An electrician connecting a circuit breaker needs the diagram of its 47 control terminals in view, just below the terminal row.

- It goes on a flat, moulded plastic face. The free area is 39 mm high and 204 mm wide, between a step below, the face's upper edge, a screw recess at the right and another label at the left.
- The place is inside a switchboard, in air of 40 °C and more, and gets touched and wiped.
- It must stay legible and in place for the breaker's life.
- It carries no load.
- Yearly need: 3,000.

Nothing here asks for more than a thin printed sheet that sticks to a flat face. Polyester (PET) film keeps its size in a warm cubicle and survives wiping, where paper would tear or stain. It is self-adhesive, so the face needs no holes or screws.

The label is 151 × 28 mm and 0.2 mm thick. That leaves 11 mm of the free height and 53 mm of the width, enough to place it by hand without touching the step, the screw recess or the next label. It is a plain rectangle with 0.5 mm corners, cut on a steel-rule die, which is a cheap tool for a few thousand pieces.

The part in CadQuery (millimetres):

```python
"""Wiring label."""

import cadquery as cq

WIRING_SIZE = (151, 28)

# A flat piece on z = 0.
result = (
    cq.Workplane("XY")
    .rect(*WIRING_SIZE)
    .extrude(0.2)
    .edges("|Z")
    .fillet(0.5)
)
```
